- Link between the shoulder and elbow of a hanging robot arm. Datum: shoulder axis, in the plane where both reducers bolt on; x toward the elbow.
- Shoulder reducer at x = 0: 160 mm across, twelve M12 threads on a 122 mm circle; 3,000 N m at peak.
- Elbow reducer at x = 790, on the same side: 150 mm, twelve M10 on a 120 mm circle; 1,220 N m. An 18 mm harness passes through its centre, inside a pipe with a 72 mm flange.
- 70 kg hangs beyond the elbow, 122 mm out from the datum plane on the reducers' side.
- Shoulder stop: a 48 mm post at x = 170, y = −12, on the reducers' side, taking 890 J. An M16 hole at x = 180, y = 49 is kept for a spare stop.
- The elbow's stop strikes the link's flanks 188 mm from the elbow axis, with 170 J.
- The harness runs along the other side, under a sheet cover. A stay on two M5 screws at x = 695 guides it into the elbow, and an M4 screw earths the link.
- An 8 mm pin on each reducer's screw circle, toward +x, sets its angle. Each lets its grease out through this link: 35 mm from the shoulder axis, at 180° from x, and 67.5 mm from the elbow axis, at 30°.
- Every kilogram loads the shoulder motor. 3,000 a year.

Because the load hangs to one side, this link is twisted as well as bent: 70 × 9.81 × 0.17 = 117 N m about the middle of its section, before acceleration. A closed box resists that best for its mass. It is sand cast in A356 with 10 mm walls, about 144 by 100 mm at the waist. As a plain box it would see about 18 MPa at the full 3,000 N m; the rounded corners raise that somewhat.

The core stands on three prints, which leave 38 mm holes in the reducers' side. The ends widen to hubs of 280 and 236 mm. Bosses on the far side give the reducer screws 44 and 37 mm of metal to clamp and stiffen the roots.

The stop's post sits 55 mm deep in a boss that ties both walls together, so one wall doesn't take the blow alone. A raised land carries the harness clamps and cover screws, and a 78 mm bore lets the harness into the elbow. It is machined from both sides.

The model, in build123d:

```python
"""Upper arm. J2 is the shoulder, J3 the elbow. The origin is on the shoulder axis, 122 mm from the brief's datum plane, which lies at z = -122; +Z is the reducers' side."""

import math
from functools import cache
from types import SimpleNamespace as Sizes
from build123d import *

ARM_LENGTH = 790
ELBOW_OFFSET = 250
DRAFT = 1.5
STOCK = 3
LEAD = 0.5
PITCH = {3: 0.5, 4: 0.7, 5: 0.8, 6: 1, 8: 1.25, 10: 1.5, 12: 1.75, 16: 2}
CLEAR = {3: 3.4, 4: 4.5, 5: 5.5, 6: 6.6, 8: 9, 10: 11, 12: 13.5, 16: 18}
SINK = {4: 8, 5: 10, 6: 11, 8: 15, 10: 18, 12: 20, 16: 34}
WASHER = {8: (8.4, 16, 1.6), 10: (10.5, 20, 2), 12: (13, 24, 2.5), 16: (17, 30, 3)}  # ISO 7089, 300 HV
CLINCH = {5: (6.4, 8.7, 2), 6: (8.7, 11, 4)}  # self-clinching nuts: shank, body, height
MARK = 3  # witness holes; at a joint's zero, the one on this link lines up with its neighbour's
REDUCER = {
    "J1": Sizes(carrier=(180, 77), gap=10, sunk=21, case=[(254, 73), (200, 79)], case_bolts=(230, 18, 10), bolts=(146, 12, 12), rings=[(108, 3), (204, 2.5)], bore=66, shaft=(96, 83), spigot=72, gear_bolts=(84, 6, 5),
                cranks=140, discs=126, outlet=(73, 180)),
    "J2": Sizes(carrier=(160, 104), gap=15, sunk=0, case=[(238, 32), (202, 70), (190, 96)], case_bolts=(222, 24, 8), bolts=(122, 12, 12), rings=[(85, 3), (205, 2.5)], bore=42,
                cranks=90, discs=58, outlet=(35, 180)),
    "J3": Sizes(carrier=(150, 56), gap=10, sunk=9, case=[(222, 34), (176, 56)], case_bolts=(202, 12, 8), bolts=(120, 12, 10), rings=[(88, 3), (180, 2.5)], bore=49, shaft=(76, 66), spigot=54, gear_bolts=(66, 6, 4),
                cranks=116, discs=102, outlet=(67.5, 30)),
}
OUTLET_AT = {joint: polar(*r.outlet) for joint, r in REDUCER.items()}
PINION_BEARING = (17, 40, 12)
J4_PINION_BEARING = (17, 47, 14)
HYPOID = {"J4": Sizes(ratio=36, outer=132, inner=100, offset=32, hand=1, head=19, lead=6.5, bearing=J4_PINION_BEARING, mouth=138, shoulder=78, collar=67),
          "J5": Sizes(ratio=36, outer=112, inner=88, offset=25, hand=1, head=15, lead=5.2, bearing=PINION_BEARING, mouth=194, shoulder=68, collar=64),
          "J6": Sizes(ratio=22, outer=75, inner=56, offset=20, hand=-1, head=13, lead=7, bearing=PINION_BEARING, mouth=194, shoulder=68, collar=64)}
BASE = Sizes(side=343, foot=22, holes=290, wide=340, narrow=298, cone=222, neck=264, seat=232, wall=12, roof=206, hole=96, flat=157.5, flat_end=104,
             box=(105, 200), back=-171, meet=113.5, window=(83, 45, 178), blend=8,
             stop_boss=[(-172.2, 45, 12), (-100, 45, 12), (-82, 82, 12), (-126, 118, 20), (-172.2, 118, 12)], outlet=213, earths=[(0, 106), (0, 124)], post=70, stay=138)
ARM = Sizes(hubs={"J2": 280, "J3": 236}, sunk={"J2": 10, "J3": 5}, bosses={"J2": -176, "J3": -164}, hub_near=-117, hub_far=-150, near=-119, parting=-133, wall=10, recess=5, floor=-143,
            rows=[(15, 136, -147), (60, 124, -168), (105, 105, -191), (155, 90, -208), (215, 78, -217), (285, 73, -219), (360, 72, -219), (435, 72, -218), (510, 72, -217),
                  (575, 73, -214), (630, 77, -203), (680, 87, -184), (728, 99, -163), (778, 114, -147)],  # along, half width, far side
            core_holes=(260, 430, 600), core_hole=38, buffer=(170, -12), spare=(180, 49),
            land=(215, 580, 45, -222), clips=(240, 555), earth=(229, -31), stay=-205)
STOP = Sizes(d=48, sunk=55, foot=40, stem=28, length=88, screw=-201)  # the shoulder stop's post
ELBOW = Sizes(barrel=232, seat=-88, deck=-21, parting=-37, gear_floor=-41, motor_angle=97, rear=78, front=214, half=92, facet=37, under=96,
              neck=[(15, -95, 20), (86, -180, 10), (202, -180, 10), (202, -40, 25), (90, 62, 20), (15, 40, 20)], neck_back=-80,
              tower=(100, 194, 95), pinion_x=157, motor_angle_j4=127, chamber=168, bulkhead=130, cavity=146, bearing=187.5, lid_circle=182, bulkhead_circle=157,
              plate_foot=-8, plate_screws=[(107, -1), (187, -1), (187, 87)], dowels=[(107, 19), (187, 72)],
              ears=[(-104, 95), (-45, -101), (60, 100)], clip=(-138, 72), glass=(155, -278), pad=[(127, -226), (127, -272)], rear_pad=-119, stay_angle=212,
              pockets=([(119, 145), (159, 186)], -204, -158, 6), lug=(6, -131), mark_pad=(196, -341), oil_x=146, vent=20, drain=6, oil_depth=38)
SPINDLE = Sizes(tail=120, head=(132, 215, 227), spigot=(76, 4), bolts=(108, 8, 8), gear_bolts=(70, 12, 5), bore=50)
HUB = Sizes(d=138, top=-55, t=8, spigot=(94, 3), boss=(48, -98), gear_bolts=(58, 10, 5), screws=(75, 107, 155, 205, 253, 285), circle=122)


def polar(r, angle, at=(0, 0)):
    return at[0] + r * math.cos(math.radians(angle)), at[1] + r * math.sin(math.radians(angle))


def ring_of(circle, count, start=0, at=(0, 0)):
    return [polar(circle / 2, start + 360 * k / count, at) for k in range(count)]


def tan(angle):
    return math.tan(math.radians(angle))


J3_AT = (ARM_LENGTH, 0)
TOWER_FACE = HYPOID["J4"].mouth - ELBOW_OFFSET
CLOCK_AT = {**{j: (r.bolts[0] / 2, 0) for j, r in REDUCER.items()}, "J4": (SPINDLE.bolts[0] / 2, 0), "J5": (-HUB.circle / 2, 0)}
BEND_R = 3
CLIP_STAY = Sizes(t=3.04, base=[(70, -15), (92, -15), (92, 15), (70, 15)], flanges=[((70, 15), (70, -15), [(45, 90.5, 0, 0), (45, 28, 0, 0)])],
                  holes=[(2, 15, 16, CLINCH[6][0]), (0, 83, -8, CLEAR[5]), (0, 83, 8, CLEAR[5])])
DUCT = Sizes(t=1.9, half=16, high=33, start=275, end=520)
CABLE_COVER = Sizes(t=DUCT.t, base=[(DUCT.start, -DUCT.half), (DUCT.end, -DUCT.half), (DUCT.end, DUCT.half), (DUCT.start, DUCT.half)],
                    flanges=[(a, b, [(-90, DUCT.high - 2 * BEND_R - DUCT.t, 0, 0), (90, 20, 0, 0)]) for a, b in (((DUCT.start, -DUCT.half), (DUCT.end, -DUCT.half)), ((DUCT.end, DUCT.half), (DUCT.start, DUCT.half)))],
                    holes=[(leg, x, 11, CLEAR[5]) for leg in (2, 4) for x in (25, DUCT.end - DUCT.start - 25)])
BUNDLE = {"J1": 22, "J3": 18, "Wrist": 15, "J4": 13}  # the clips' bores
CLIP_REACH, CLIP_RISE = 8.5, 2.8  # from the bore to the screw, and to the seat


def spot(axis, level, at=(0, 0)):
    return Vector(*{"X": (level, *at), "Y": (at[0], level, at[1]), "Z": (*at, level)}[axis[-1]])


def way_of(name):
    return spot(name, -1 if name[0] == "-" else 1)


def seat(face, at=(0, 0), toward=None):
    """The place at a spot of a face: Z out of the face, X toward another spot."""
    toward = toward or (at[0] + 1, at[1])
    return Location(Plane(spot(*face, at), x_dir=spot(*face, toward) - spot(*face, at), z_dir=way_of(face[0])))


def rounded(corners):
    """The circles (u, v, radius) that round an outline's corners; hollow corners have a negative radius."""
    circles = []
    for before, (u, v, r), after in zip(corners[-1:] + corners, corners, corners[1:] + corners):
        a, b = Vector(u - before[0], v - before[1]).normalized(), Vector(after[0] - u, after[1] - v).normalized()
        r = math.copysign(r, a.cross(b).Z)
        circles.append((u - (a.Y + b.Y) * r / (1 + a.dot(b)), v + (a.X + b.X) * r / (1 + a.dot(b)), r))
    return circles


def mirrored(half):
    return rounded(half + [(-u, v, r) for u, v, r in half[::-1]])


def oblong(u0, u1, v0, v1, r):
    return rounded([(u0, v0, r), (u1, v0, r), (u1, v1, r), (u0, v1, r)])


def disc(d, at=(0, 0)):
    return [(*at, d / 2)]


def arcs_round(circles, inset=0):
    """Start, middle and end of each arc of the outline that runs round the circles like a belt."""
    circles = [(u, v, r - inset) for u, v, r in circles]
    leave = [math.degrees(math.atan2(b[1] - a[1], b[0] - a[0]) - math.acos((a[2] - b[2]) / math.dist(a[:2], b[:2]))) for a, b in zip(circles, circles[1:] + circles)]
    arcs = []
    for (u, v, r), start, end in zip(circles, leave[-1:] + leave, leave):
        turn = (end - start) % 360 if r > 0 else -((start - end) % 360)
        arcs.append([polar(r, start + turn * f, (u, v)) for f in (0, 0.5, 1)])
    return arcs


def section(axis, level, circles, inset=0):
    with BuildSketch({"X": Plane.YZ.offset(level), "Y": Plane.XZ.offset(-level), "Z": Plane.XY.offset(level)}[axis[-1]]) as sketch:
        if len(circles) == 1:
            with Locations(circles[0][:2]):
                Circle(circles[0][2] - inset)
        else:
            arcs = arcs_round(circles, inset)
            with BuildLine():
                for arc, following in zip(arcs, arcs[1:] + arcs):
                    ThreePointArc(*arc)
                    Line(arc[2], following[0])
            make_face()
    return sketch.sketch.face()


def lofted(axis, *rows, edges=()):
    """A body through rows (level, circles, inset); edges: (level, radius) rounds the edges at that level."""
    with BuildPart() as body:
        loft([section(axis, *row) for row in rows], ruled=True)
        for level, r in edges:
            fillet([e for e in body.edges() if all(abs((e @ t).dot(way_of(axis)) - level) < 0.01 for t in (0, 0.3, 1))], r)
    return body.part


def prism(axis, start, end, circles):
    with BuildPart() as body:
        extrude(section(axis, start, circles), abs(end - start), dir=spot(axis, math.copysign(1, end - start)))
    return body.part


def drafted(circles, low, parting, high, edges=(0, 0), inset=0, draft=DRAFT):
    """An outline drawn along Z to both sides of the parting, with draft and rounded ends."""
    return lofted("Z", *[(z, circles, inset + abs(z - parting) * tan(draft)) for z in sorted({low, min(max(parting, low), high), high})], edges=[(z, r) for z, r in zip((low, high), edges) if r])


def revolved(points):
    with BuildPart() as body:
        with BuildSketch(Plane.XZ):
            with BuildLine():
                Polyline(*points, close=True)
            make_face()
        revolve(axis=Axis.Z)
    return body.part


FEATURES = []


def note(kind, **sizes):
    FEATURES.append(Sizes(kind=kind, **sizes))


def cut(shapes):
    add(shapes, mode=Mode.SUBTRACT)


def milled(name, face, circles, height=2 * STOCK + 2):
    """Clears all that stands on a face inside an outline."""
    note("mill", name=name, face=face, circles=circles, height=height)
    cut(prism(face[0], face[1], face[1] + (height if face[0][0] == "+" else -height), circles))


def bored(name, face, d, depth, at=(0, 0), lead=0, fit=True):
    note("bore", name=name, face=face, d=d, depth=depth, at=at, lead=lead, fit=fit)
    mouth = [(d / 2, -lead), (d / 2 + lead, 0)] if lead else [(d / 2, 0)]
    cut(seat(face, at) * revolved([(0, -depth), (d / 2, -depth), *mouth, (0, 0)]))


def hole_shape(d, depth, above=0, tap=False, through=True):
    points = [(0, above), (d / 2, above), (d / 2, -depth)]
    if tap and not through:
        core, floor = round(d - PITCH[d] + 0.01, 1) / 2, -depth - 2 * PITCH[d]
        return revolved(points + [(core, -depth), (core, floor), (0, floor - core * tan(31))])
    return revolved(points + [(0, -depth if through else -depth - d / 2 * tan(31))])


def drilled(face, spots, d, depth, kind="drill", above=0):
    """kind: drill (through), blind, flat (a counterbore or spot face) or ream."""
    note(kind, face=face, spots=spots, d=d, depth=depth, above=above)
    cut([seat(face, at) * hole_shape(d, depth, above, through=kind != "blind") for at in spots])


def tapped(face, spots, m, depth, through=False):
    note("tap", face=face, spots=spots, d=m, depth=depth, through=through, above=0)
    cut([seat(face, at) * hole_shape(m, depth, 0.5, True, through) for at in spots])


def counterbored(face, spots, m, sunk, depth):
    if sunk:
        drilled(face, spots, SINK[m], sunk, "flat", STOCK)
    drilled(face, spots, CLEAR[m], depth)


def jig_hole(place, d, depth, tap=False, through=True, ream=False):
    note("jig", place=place, d=d, depth=depth, tap=tap, through=through, ream=ream)
    cut(place * hole_shape(d, depth, 1, tap, through))


def zero_mark(place):
    jig_hole(place, MARK, MARK, through=False)


def legs_of(sheet):
    """Each leg of a bent sheet: where its bend starts, where its flat starts, its width, and its sizes."""
    legs = []
    for a, b, chain in sheet.flanges:
        place, width = Location(Plane(b, x_dir=Vector(a) - Vector(b), z_dir=(0, 0, 1))), math.dist(a, b)
        for angle, length, left, right, *shaped in chain:
            corner = [(width + out, y) for out, y in (*shaped, (right, length))]
            pivot = sheet.t + BEND_R if angle > 0 else -BEND_R
            flat = place * Pos(0, 0, pivot) * Rot(angle, 0, 0) * Pos(0, 0, -pivot)
            legs.append(Sizes(bend=place, flat=flat, pivot=pivot, width=width, angle=angle, corners=[(0, 0), (width, 0), *corner, (-left, length)]))
            place, width = flat * Pos(-left, length), width + left + right
    return legs


def sheet_hole(sheet, k, side=1):
    """The place of a hole, looking out of the sheet's upper (1) or lower (-1) side."""
    leg, x, y, _ = sheet.holes[k]
    return (legs_of(sheet)[leg - 1].flat if leg else Location()) * (Pos(x, y, sheet.t) if side > 0 else Pos(x, y) * Rot(180, 0, 0))


def flat_spot(place, axis="Z"):
    return tuple(round(v, 2) for v, name in zip(place.position, "XYZ") if name != axis)


def foot_screws(sheet, place):
    return [flat_spot(place * sheet_hole(sheet, k)) for k in (1, 2)]


STAYS = {link: axis * Pos(BUNDLE[joint] / 2 + CLIP_RISE, BUNDLE[joint] / 2 + CLIP_REACH) for link, joint, axis in (
    ("base", "J1", seat(("-Z", BASE.stay))), ("upper arm", "J3", seat(("-Z", ARM.stay), J3_AT, (0, 0))), ("elbow", "J3", seat(("+Z", ELBOW.deck), (0, 0), polar(1, ELBOW.stay_angle))))}
STAY_SCREWS = {link: foot_screws(CLIP_STAY, place) for link, place in STAYS.items()}
CABLE_COVER_PLACE = seat(("-Z", ARM.land[3] - DUCT.high))
CABLE_COVER_SCREWS = [CABLE_COVER_PLACE * sheet_hole(CABLE_COVER, k) for k in range(4)]
OUTLETS = {"J1": seat(("-X", -BASE.narrow / 2 - 1), (0, BASE.outlet)), "J2": seat(("-Z", ARM.bosses["J2"]), OUTLET_AT["J2"]), "J3": Pos(*J3_AT) * seat(("-Z", ARM.bosses["J3"]), OUTLET_AT["J3"]),
           "J4": seat(("+X", ELBOW.tower[1] + 0.5), (TOWER_FACE - 12, 54))}


def port(place, depth, m=8, thread=11):
    """A way for oil or grease, tapped M6 for a nipple or M8 x 1 for a DIN 906 plug."""
    note("port", place=place, depth=depth, m=m, thread=thread)
    core = (m - 1) / 2
    cut(place * revolved([(0, 1), (m / 2, 1), (m / 2, -thread), (core, -thread), (core, core * tan(31) - depth), (0, -depth)]))


def arm_beam(rows, wall=0):
    a = ARM
    with BuildPart() as beam:
        sections = []
        for x, half, far in rows:
            side = [(half - (a.parting - far) * tan(4), far, 0.38 * (a.parting - far) + 3), (half, a.parting, 25), (half - (a.near - a.parting) * tan(3), a.near, 12)]
            sections.append(section("X", x, mirrored(side), wall))
        loft(sections)
    return beam.part


ARM_ENDS = {"J2": (0, 0), "J3": J3_AT}


def stay_pad(r):
    return [(*at, r) for at in STAY_SCREWS["upper arm"]]


def arm_skin():
    a = ARM
    with BuildPart() as skin:
        add(arm_beam(a.rows))
        for joint, at in ARM_ENDS.items():
            add(drafted(disc(a.hubs[joint], at), a.hub_far, a.parting, a.hub_near, (9, 7), draft=3))
            add(lofted("Z", (a.hub_far + 1, disc(a.hubs[joint] - 24, at)), (a.bosses[joint], disc(REDUCER[joint].carrier[0] + 10, at))))
        add(drafted(oblong(*a.land[:2], -a.land[2] - 2, a.land[2] + 2, 20), a.land[3] - STOCK, -200, -200, draft=4))
        add(drafted(stay_pad(12), a.stay - STOCK, a.stay - STOCK, a.bosses["J3"], draft=-6))
        add(drafted(disc(34, a.spare), a.near - 1, a.near - 1, a.hub_near + 2, draft=10))
    return skin.part


def arm_rooms():
    a = ARM
    with BuildPart() as room:
        add(arm_beam(a.rows[2:-3], a.wall))
        cut(drafted(disc(STOP.d + 26, a.buffer), a.land[3], a.parting, a.near))  # the stop's boss ties both walls together
        cut(drafted([(*a.buffer, 30), (*a.spare, 24)], a.floor, a.near, a.near, draft=10))  # pad under the spare stop
        for x in a.core_holes:
            add(prism("Z", a.floor, a.hub_near, disc(a.core_hole, (x, 0))))
    return [room.part, prism("Z", a.near - STOP.sunk + STOCK, a.hub_near, disc(STOP.d - 2 * STOCK, a.buffer))]


@cache
def make_upper_arm():
    a = ARM
    land, carrier = ("-Z", a.land[3]), ("+Z", a.hub_near - a.recess)
    with BuildPart() as arm:
        add(arm_skin())
        cut(arm_rooms())
        milled("harness land", land, oblong(a.land[0] - 10, a.land[1] + 10, -55, 55, 26), STOCK + 1)
        tapped(land, [(x, BUNDLE["J3"] / 2 + CLIP_REACH) for x in a.clips], 6, 18, through=True)
        tapped(land, [a.earth], 4, 17, through=True)
        tapped(land, [flat_spot(place) for place in CABLE_COVER_SCREWS], 5, 17, through=True)
        milled("stay pad", ("-Z", a.stay), stay_pad(16), STOCK + 1)
        tapped(("-Z", a.stay), STAY_SCREWS["upper arm"], 5, 11)
        for joint, at in ARM_ENDS.items():
            circle, count, m = REDUCER[joint].bolts
            drilled(("-Z", a.bosses[joint]), ring_of(circle, count, 15, at), WASHER[m][1] + 2, a.sunk[joint], "flat", 6)
            bored(f"{joint} carrier seat", ("+Z", a.hub_near), REDUCER[joint].carrier[0], a.recess, at, lead=LEAD)
            drilled(carrier, ring_of(circle, count, 15, at), CLEAR[m], carrier[1] - a.bosses[joint] - a.sunk[joint])
            jig_hole(Pos(*at) * seat(carrier, CLOCK_AT[joint]), 8, 8, through=False, ream=True)
            port(OUTLETS[joint], carrier[1] - a.bosses[joint] + 3)
        zero_mark(seat(("+Y", a.hubs["J2"] / 2), (0, a.parting + 4)))
        zero_mark(seat(("-Y", -a.hubs["J3"] / 2), (ARM_LENGTH, a.parting + 4)))
        bored("cable way", carrier, 78, carrier[1] - a.bosses["J3"] + 1, J3_AT, fit=False)
        bored("stop seat", ("+Z", a.near), STOP.d, STOP.sunk, a.buffer, lead=LEAD)
        counterbored(("-Z", STOP.screw - 11), [a.buffer], 10, 11, a.near - STOP.sunk - STOP.screw + 11)
        drilled(("+Z", a.hub_near + 2), [a.spare], 36, 2, "flat", 1)
        tapped(("+Z", a.hub_near), [a.spare], 16, 27, through=True)
    return arm.part


result = make_upper_arm()
```
